An upright rod carries a photocell's holder beside a pallet conveyor and lets a fitter set its height and direction. It stands in a clamp with a reamed 12 mm bore, 28 mm long, where a set screw holds it. With the clamp's top as z 0, the holder's back touches the rod from z 10 upward and ends at z 118. The fitter needs 10 mm of travel up, 5 mm down, and free turning. A knock of 200 N may act on the cell at z 78. There is free space for 60 mm below the clamp. The air is dry, and 240 are needed a year.

Turning and sliding in a reamed bore ask for a round, true surface, which bright drawn bar in h10 has as bought. So the part is a length of S235 bar, 11.94 mm across, only faced and chamfered 0.5 mm at both ends so that it enters the bore.

The knock bends it most at the clamp's top when it is raised by 10: 200 N x 88 mm = 17.6 N m, which gives about 105 MPa in this section. Mild steel takes that, and it welds well to the holder.

The length is 117 mm, from z -47 to z 70. Sixty millimetres lie along the holder for the weld. Nineteen stand out below the clamp, so the rod still fills the bore when it is raised by 10. The clamped end is masked when the rest is powder coated, as paint would jam it.

The model, in build123d:

```python
"""Sensor rod, upright. Here z 0 is its lower end, which lies 47 below the clamp's top."""

import math
from build123d import *

CELL_ROD_D = 12
CELL_ROD = (503, 620)


def rounded_path(corners, close=False):
    """Straights through the corners (x, y) or (x, y, radius), as a wire."""
    points = [Vector(c[0], c[1]) for c in corners]
    edges, ends = [], []
    for k, (corner, p) in enumerate(zip(corners, points)):
        if len(corner) < 3 or not corner[2]:
            ends.append((p, p, None))
            continue
        back, ahead = (points[k - 1] - p).normalized(), (points[(k + 1) % len(points)] - p).normalized()
        half, radius = math.acos(back.dot(ahead)) / 2, corner[2]
        a, b = p + back * (radius / math.tan(half)), p + ahead * (radius / math.tan(half))
        ends.append((a, b, Edge.make_three_point_arc(a, p + (back + ahead).normalized() * (radius / math.sin(half) - radius), b)))
    for k, (_, b, arc) in enumerate(ends):
        edges += [arc] if arc else []
        following = ends[(k + 1) % len(ends)][0]
        if (close or k + 1 < len(ends)) and (following - b).length > 1e-6:
            edges.append(Edge.make_line(b, following))
    return Wire(edges)


class Contour(BaseSketchObject):
    """A polygon whose corners may be rounded."""

    def __init__(self, corners, mode=Mode.ADD):
        face = Face(rounded_path(corners, close=True))
        super().__init__(face if face.normal_at().Z > 0 else -face, mode=mode)


def turned(profile, mode=Mode.ADD):
    """A body of revolution about z from its corners (radius, z)."""
    with BuildSketch(Plane.XZ) as half:
        Contour(profile)
    revolve(half.sketch, Axis.Z, mode=mode)


r, length = CELL_ROD_D / 2 - 0.03, CELL_ROD[1] - CELL_ROD[0]
with BuildPart() as part:
    turned([(0, 0), (r - 0.5, 0), (r, 0.5), (r, length - 0.5), (r - 0.5, length), (0, length)])

result = part.part
```
